We need the flexible skin for the right side of a moving dinosaur neck, 40 a year, for outdoor use.

Positions are in mm forward, right and up from the middle of the neck's lift axis, with the head fully left:
- Head edge, from crest to throat: (532, 52, 464), (644, 205, 397), (765, 221, 265), (874, 163, 85), (886, 121, 5).
- Chest edge, in the plane 140 forward: crest about 462 up, side about 290 right at 58 down, in the groove ahead of the shoulder, lower end about 269 right and 285 down.

It joins the foam of head and chest, the foam board that closes the back of the head, and neighbouring skins along crest and throat. The neck's own foam lies 25 mm under the surface and ends 300 forward.

From this position the head turns 40° to the right about an upright axis 655 forward. The neck also rises 10° and sinks 15°. The surface must stay closed and look like loose, wrinkled hide.

With the head fully left, this side of the neck is at its longest. I shape the panel in that position, so turning the head only slackens it. Lowering the neck 15° still stretches it, along the crest from 395 to 519 mm or 31%. Raising it 10° stretches the lower edge from 814 to 868 mm or 7%. Both need a life test.

It is thin sponge pressed between a cavity and a punch, to be faced with elastic mesh and silicone. The general thickness is 3.6 mm, which bends easily and stays well inside the 25 mm above the neck's foam. The edges at head and chest thicken to 7 mm and give the glue more area.

The surface bulges outward by up to 34 mm where the span from head to chest is longest. Upright wrinkles about 9 mm deep run down the side. The inner face follows them, so the sponge stays thin in the grooves and folds there as the head comes round. The head edge is trimmed to the jowl and to the board that closes the back of the head.

The part in CadQuery (millimetres):

```python
"""Neck hide panel C.

x runs back, y right and z up; the middle of the neck's lift axis lies at (-950, 0, 1200).
"""

import math
import cadquery as cq

HEAD_PIVOT = (-1605, 0, 1405)  # origin of the head's own sizes
HEAD_YAW = 23  # the head looks to its left
FACET = 24
COARSE = 110  # pitch of the rings behind each of NECK_RINGS; only the first is kept, so it does not alter this part
GRAIN = 1.4  # single scales stand half as far proud
HIDE, BEAD = 3.6, 7
BODY_FACET = FACET + 6
TRUNK = [
    (-1836, 30, 1255, 1335, 1295), (-1800, 128, 1115, 1480, 1290), (-1720, 203, 1035, 1580, 1285),
    (-1605, 236, 975, 1625, 1270), (-1420, 268, 872, 1640, 1215), (-1180, 300, 752, 1652, 1165),
    (-1000, 314, 680, 1672, 1120), (-790, 330, 625, 1715, 1090), (-550, 362, 598, 1765, 1110),
    (-250, 405, 600, 1825, 1150), (100, 415, 655, 1882, 1210), (450, 380, 750, 1925, 1300),
    (700, 340, 860, 1890, 1350), (950, 290, 965, 1750, 1350), (1135, 252, 1010, 1630, 1320),
]
CHEST_X = -1090  # where the neck's hide is glued to the chest
NECK_RINGS, NECK_SWELL = (-1320, -1200, CHEST_X), 34  # the trunk's rings that the neck's hide runs through, and its fullness on the outside of the turn
NECK_RIM = [(134, 0, 259), (130, 70, 254), (115, 135, 230), (90, 185, 192), (52, 222, 134), (-15, 246, 60), (-75, 250, -30),
            (-138, 236, -120), (-165, 202, -200), (-169, 157, -258), (-172, 106, -303), (-173, 56, -333), (-173, 0, -348)]
JOWL_LINE = [(-175, -500), (-172, -300), (-165, -200), (-135, -110), (-100, -50), (-60, -20), (0, 90), (90, 230),
             (160, 325), (300, 325), (300, -500)]
NAPE = [(70, 182), (130, 150), (185, 90), (212, 10), (246, 10), (234, 100), (198, 162), (170, 210), (125, 262), (98, 284), (79, 294), (79, 272), (55, 272), (55, 304),
        (34, 308), (34, 272), (12, 272), (12, 310)]
NAPE_THICK, NAPE_FOOT, NAPE_SLOPE = 20, (0, 0, 90), 57
TRUNK_MARKS = [
    (85, -26, (-1070, -310, 1260), (-1040, -305, 1015), (-950, -280, 860), (-760, -215, 715)),  # ahead of the shoulder
    (80, -22, (75, -385, 1480), (130, -415, 1215), (270, -340, 900)),  # ahead of the thigh
    (70, -14, (-470, -350, 1380), (-480, -370, 1080)),  # behind the shoulder
    (70, 12, (-1000, 0, 1672), (-250, 0, 1825), (450, 0, 1925), (700, 0, 1890), (1050, 0, 1690)),  # backbone
    *((32, -8, (x, -400, 1120), (x + 15, -380, 940), (x + 50, -290, 770)) for x in range(-350, 100, 85)),  # slack for breathing
    (36, -13, (-1147, -140, 782), (-875, -135, 680), (-600, -110, 630)),
    (36, -11, (-1147, -55, 748), (-900, -55, 655)),
    (36, -11, (-1147, -222, 853), (-1055, -240, 835)),
]
NECK_MARKS = [
    *((28, -9, (x - 10, 70 - y, 1590), (x, -y, 1480), (x + 15, -y - 45, 1290), (x + 60, -y - 25, z))
      for x, y, z in ((-1690, 170, 1170), (-1620, 185, 1140), (-1550, 200, 1110), (-1480, 210, 1080), (-1410, 218, 1040), (-1340, 226, 1005), (-1270, 235, 960), (-1200, 242, 930))),
    (34, -16, (-1700, -130, 1085), (-1525, -145, 980), (-1390, -135, 895), (-1180, -140, 795)),  # folds of the throat
    (34, -14, (-1690, -190, 1145), (-1550, -205, 1070), (-1320, -225, 950), (-1240, -205, 880), (-1180, -215, 860)),
    (32, -12, (-1740, -45, 1055), (-1600, -45, 975), (-1365, -55, 850), (-1180, -55, 760)),
    (42, 9, (-1645, -95, 1020), (-1380, -95, 870), (-1180, -98, 775)),
    (42, 9, (-1530, -178, 1020), (-1350, -185, 915), (-1220, -178, 838)),
]


def pairwise(items):
    return zip(items, items[1:])


def random_words(seed):
    """The endless 32-bit numbers of a Mersenne Twister."""
    low32 = 0xFFFFFFFF
    state = [19650218]
    for i in range(1, 624):
        state.append((1812433253 * (state[-1] ^ state[-1] >> 30) + i) & low32)
    for i in (*range(1, 624), 1):
        last = state[i - 1]
        state[i] = ((state[i] ^ (last ^ last >> 30) * 1664525) + seed) & low32
        if i == 623:
            state[0] = state[i]
    for i in (*range(2, 624), 1):
        last = state[i - 1]
        state[i] = ((state[i] ^ (last ^ last >> 30) * 1566083941) - i) & low32
        if i == 623:
            state[0] = state[i]
    state[0] = 0x80000000
    while True:
        for i in range(624):
            word = (state[i] & 0x80000000) | (state[(i + 1) % 624] & 0x7FFFFFFF)
            state[i] = state[(i + 397) % 624] ^ (word >> 1) ^ (0x9908B0DF if word & 1 else 0)
            word = state[i]
            word ^= word >> 11
            word ^= (word << 7) & 0x9D2C5680
            word ^= (word << 15) & 0xEFC60000
            yield word ^ (word >> 18)


def uniform(words, low, high):
    """An even random number between two limits."""
    a, b = next(words) >> 5, next(words) >> 6
    return low + (high - low) * ((a * 2**26 + b) / 2**53)


def plus(a, b, k=1):
    return tuple(u + k * v for u, v in zip(a, b))


def mix(a, b, t):
    return tuple(u + t * (v - u) for u, v in zip(a, b))


def dot(a, b):
    return sum(u * v for u, v in zip(a, b))


def cross(a, b):
    return (a[1] * b[2] - a[2] * b[1], a[2] * b[0] - a[0] * b[2], a[0] * b[1] - a[1] * b[0])


def unit(a):
    size = math.hypot(*a)
    return tuple(u / size for u in a)


def polar(radius, degrees):
    return (radius * math.cos(math.radians(degrees)), radius * math.sin(math.radians(degrees)))


def other_side(p):
    return (p[0], -p[1], p[2])


def smooth(points, closed=False, steps=12):
    """A fair curve through the points, as steps points for each span."""
    run = [points[-1], *points, *points[:2]] if closed else list(points)
    spans = [math.dist(a, b) for a, b in pairwise(run)]
    rates = [unit(plus(b, a, -1)) for a, b in pairwise(run)]
    slopes = [rates[0], *(mix(a, b, g / (g + h)) for (a, b), (g, h) in zip(pairwise(rates), pairwise(spans))), rates[-1]]
    curve = []
    for k in range(closed, len(spans) - closed):
        for t in (i / steps for i in range(steps)):
            ease, out, back = t * t * (3 - 2 * t), t * (1 - t) ** 2 * spans[k], t * t * (t - 1) * spans[k]
            curve.append(tuple(a + ease * (b - a) + out * p + back * q for a, b, p, q in zip(run[k], run[k + 1], slopes[k], slopes[k + 1])))
    return curve + [tuple(run[-1 - closed])]


def between(points, places, place):
    k = min(sum(p <= place for p in places), len(places) - 1)
    return mix(points[k - 1], points[k], (place - places[k - 1]) / (places[k] - places[k - 1]))


def spaced(curve, pitch, staggered=False, measure=math.dist):
    """Points at an even pitch along a curve, with both its ends."""
    run = [0]
    for a, b in pairwise(curve):
        run.append(run[-1] + measure(a, b))
    count = max(round(run[-1] / pitch), 4)
    stops = [run[-1] * (i - staggered / 2) / count for i in range(1, count + staggered)]
    return [curve[0], *(between(curve, run, s) for s in stops), curve[-1]]


def stitched(a, b):
    """The triangles between two rows of points."""
    i, j, facets = 0, 0, []
    while i < len(a) - 1 or j < len(b) - 1:
        if j == len(b) - 1 or i < len(a) - 1 and math.dist(a[i + 1], b[j]) < math.dist(a[i], b[j + 1]):
            facets.append((a[i], a[i + 1], b[j]))
            i += 1
        else:
            facets.append((a[i], b[j + 1], b[j]))
            j += 1
    return facets


def relief(point, normal, marks):
    """Where the marks move a point of the surface; a groove also draws its flanks together."""
    moved = point
    for width, height, path, middle, reach in marks:
        if math.dist(point, middle) > reach:
            continue
        ways = []
        for a, b in pairwise(path):
            along = plus(b, a, -1)
            t = min(max(dot(plus(point, a, -1), along) / (dot(along, along) or 1), 0), 1)
            ways.append(plus(mix(a, b, t), point, -1))
        way = min(ways, key=lambda w: dot(w, w))
        depth = dot(way, normal)
        aside = plus(way, normal, -depth)
        near = 1 - math.hypot(*aside, max(abs(depth) - 30, 0)) / width
        if near > 0:
            bell = near * near * (3 - 2 * near)
            moved = plus(plus(moved, normal, height * bell), aside, 0.55 * bell * (height < 0 and width < 40))
    return moved


def ring_of(row):
    return list(zip(row[::3], row[1::3], row[2::3]))


def rings_of(net, facet, span=None):
    """Rings through a net, a facet's height apart; span (axis, from, to) keeps only those that lie between two places."""
    rows = smooth([sum(r, ()) for r in net])
    if span:
        places = [sum(row[span[0]::3]) / len(net[0]) for row in rows]
        stops = [max(span[1], places[0]), *(s for s in places[1:-1] if span[1] + 1 < s < span[2] - 1), min(span[2], places[-1])]
        rows = [between(rows, places, s) for s in stops]
    return [ring_of(row) for row in spaced(rows, 0.9 * facet, measure=lambda a, b: sum(map(math.dist, ring_of(a), ring_of(b))) / len(net[0]))]


def normals_of(facets, outward=1):
    normals = {}
    for a, b, c in facets:
        for p in (a, b, c):
            normals[p] = plus(normals.get(p, (0, 0, 0)), cross(plus(b, a, -1), plus(c, a, -1)), outward)
    return {p: unit(normal) for p, normal in normals.items()}


def with_reach(marks):
    return [(w, h, path * 2 if len(path) == 1 else path, m, max(math.dist(p, m) for p in path) + w + 30)
            for w, h, *path in marks for m in [mix(path[0], path[-1], 0.5)]]


def hide_rows(rings, facet, count):
    """The rows of points on each of a hide's panels, from the top down the left side; the end rows meet the body's facets point for point."""
    panels = [[] for _ in range(count)]
    for k, ring in enumerate(rings):
        curve, at_end = smooth(ring, closed=True, steps=6), k in (0, len(rings) - 1)
        seams, half = curve[::len(curve) // count][1:-1], len(curve) // 2
        if at_end:
            curve = spaced(curve[:half + 1], BODY_FACET)[:-1] + spaced(curve[half:], BODY_FACET)
        stops = [0, *(curve.index(min(curve, key=lambda p: math.dist(p, seam))) for seam in seams), len(curve)]
        for rows, (a, b) in zip(panels, pairwise(stops)):
            rows.append(curve[a:b + 1] if at_end else spaced(curve[a:b + 1], facet, k % 2 == 1))
    return panels


def hide_faces(panels, marks=(), beads=(0, -1), grain=0):
    """For each point in the rows of a hide's panels: where it lies on the wrinkled outside, and on the inside."""
    facets = [f for rows in panels for a, b in pairwise(rows) for f in stitched(a, b)]
    thick = {p for rows in panels for k in beads for p in rows[k]}
    ends = {p: unit(cross(plus(a[len(a) // 2], a[0], -1), plus(a[-1], a[0], -1))) for rows in panels for a in (rows[0], rows[-1]) for p in a}

    def level_with(p, q):
        return plus(q, ends[p], -dot(plus(q, p, -1), ends[p])) if p in ends else q

    scatter, marks = random_words(1), with_reach(marks)
    outside = {p: level_with(p, plus(relief(p, n, marks), n, uniform(scatter, -grain, grain) * (p not in ends))) for p, n in normals_of(facets).items()}
    normals = normals_of([[outside[p] for p in f] for f in facets])
    return {p: (q, level_with(p, plus(q, normals[q], -BEAD if p in thick else -HIDE))) for p, q in outside.items()}


def hide(rows, faces):
    """The thin solid between the two faces of a panel."""
    facets = [f for a, b in pairwise(rows) for f in stitched(a, b)]
    edges = dict.fromkeys(edge for a, b, c in facets for edge in ((a, b), (b, c), (c, a)))
    rim = [f for a, b in edges if (b, a) not in edges for f in ((faces[b][0], *faces[a]), (faces[a][1], *faces[b][::-1]))]
    return solid_of([[faces[p][0] for p in f] for f in facets] + [[faces[p][1] for p in f[::-1]] for f in facets] + rim)


def solid_of(facets):
    return cq.Solid.makeSolid(cq.Shell.makeShell([cq.Face.makeFromWires(cq.Wire.makePolygon(f, close=True)) for f in facets]))


def slab(outline, half=1000):
    """An outline drawn on the XZ plane, and run out to both sides."""
    return cq.Workplane("XZ", origin=(0, half, 0)).polyline(outline).close().extrude(2 * half)


def shaped(body, *less):
    """A body hollowed by others; crumbs that fall off are left out."""
    return max(body.cut(*less).Solids(), key=lambda solid: solid.Volume())


def upright(x, half, low, high, widest=None, full=2.2):
    """A ring across x, from the top down the left side."""
    widest = (low + high) / 2 if widest is None else widest
    turns = [[math.copysign(abs(round(v, 9)) ** (2 / full), v) for v in polar(1, a)] for a in range(0, 360, 30)]
    return [(x, -half * s, widest + c * (high - widest if c > 0 else widest - low)) for c, s in turns]


def both_sides(marks):
    return [*marks, *((w, h, *map(other_side, path)) for w, h, *path in marks if any(p[1] for p in path))]


def trunk_net():
    return [upright(*row) for row in TRUNK]


def neck_hide_panels():
    """Left side, throat and right side, from a little inside the head's rim back to the chest."""
    rim = [(HEAD * cq.Location(p)).toTuple()[0] for p in (*map(other_side, NECK_RIM), *NECK_RIM[-2:0:-1])]
    trunk = [smooth(rings_of(trunk_net(), COARSE, (0, x, 0))[0], closed=True, steps=2)[:-1] for x in NECK_RINGS]
    longest = max(map(math.dist, rim, trunk[0]))
    full = [plus(mix(p, q, 0.3), (0, 1, -0.3), NECK_SWELL * (math.dist(p, q) / longest) ** 4) for p, q in zip(rim, trunk[0])]
    net = [[mix(p, q, -0.1) for p, q in zip(rim, trunk[0])], rim, full, *trunk]
    panels = hide_rows(rings_of(net, FACET - 5), FACET - 4, 3)
    return panels, hide_faces(panels, both_sides(NECK_MARKS + TRUNK_MARKS), (0, 1, 2, -1), GRAIN / 2)


def make_nape():
    """Closes the back of the head under the frill, and takes the upper edge of the neck's hide."""
    return cq.Workplane("XY").polyline([*NAPE, *((-y, v) for y, v in NAPE[::-1])]).close().extrude(NAPE_THICK)


def nape_place():
    rise, lean = polar(1, NAPE_SLOPE)
    return cq.Location(cq.Plane(NAPE_FOOT, (0, 1, 0), (lean, 0, -rise)))


HEAD = cq.Location(HEAD_PIVOT) * cq.Location((0, 0, 0), (0, 0, 1), HEAD_YAW)
k = 2

panels, faces = neck_hide_panels()
head = slab([*JOWL_LINE[:-2], (-600, JOWL_LINE[-3][1]), (-600, JOWL_LINE[0][1])])

panel = shaped(hide(panels[k], faces), head.val().moved(HEAD))
panel = shaped(panel, make_nape().val().moved(HEAD * nape_place()))
result = cq.Workplane(obj=panel)
```
